- Closes the oil tube of a diffusion pump. One seals the top for filling, an identical one the bottom for draining.
- Datum: the tube's end face, 28 mm outside with 0.5 mm broken edges.
- Tube thread: M14 × 1.5 female, from 2 to 24 mm deep.
- Seal recess in the tube's face: 21 mm wide, 2 mm deep, for an O-ring 13.94 × 2.62 mm.
- The ring must be squeezed equally each time, whoever tightens it.
- Tightening torque: 8.5 Nm, with an ordinary spanner.
- Vacuum and warm silicone oil inside, workshop air outside.
- 600 a year.

Equal squeeze calls for a metal stop. The head's flat underside lands on the tube's face and closes the 2 mm recess, which presses the ring by (2.62 − 2) / 2.62 = 24% however hard the plug is tightened.

I start from 30 mm hexagon bar in stainless 304 and turn the shank. The flats are already there for the spanner, and 30 mm covers the whole 28 mm face. The head is 18 mm high, with a shallow dimple on top.

The shank is 20 mm long and stays within the tube's thread. Just under the head a plain collar, 14 mm wide and 1.4 mm long, centres the O-ring and keeps it off the thread. A relief 11.8 mm in diameter follows, where the threading tool runs out. The tip is bevelled by 1.1 mm to find the thread.

CAD program (build123d, mm):

```python
"""Oil plug."""

from build123d import *

EDGE = 0.5
PLUG_AF, PLUG_H, DIMPLE_D, DIMPLE_DEEP = 30, 18, 18, 1.5
PLUG_D = 14
PLUG_L = 20
PLUG_COLLAR = 1.4
PLUG_RELIEF = 2.65
PLUG_NECK = 11.8


def half_section(*points):
    with BuildSketch(Plane.XZ) as section:
        Polygon(*points, align=None)
    return section.sketch


def hexagon(af, low, high):
    """Hexagon bar with corners on x, which are chamfered at its upper end."""
    with BuildPart() as bar:
        with BuildSketch(Plane.XY.offset(low)):
            RegularPolygon(af / 2, 6, major_radius=False)
        extrude(amount=high - low)
        revolve(half_section((af / 2 - EDGE, high), (af - EDGE, high), (af - EDGE, high - af / 2)), mode=Mode.SUBTRACT)
    return bar.part


r, lead = PLUG_D / 2, (PLUG_D - PLUG_NECK) / 2
with BuildPart() as plug:
    add(hexagon(PLUG_AF, 0, PLUG_H))
    revolve(half_section((0, -PLUG_L), (r - lead, -PLUG_L), (r, lead - PLUG_L), (r, 0), (0, 0)))
    with BuildSketch(Plane.XZ), Locations((PLUG_NECK / 2, -PLUG_COLLAR)):
        Rectangle(r, PLUG_RELIEF, align=(Align.MIN, Align.MAX))
    revolve(mode=Mode.SUBTRACT)
    with Locations((0, 0, PLUG_H)):
        Hole(DIMPLE_D / 2, DIMPLE_DEEP)

result = plug.part
```
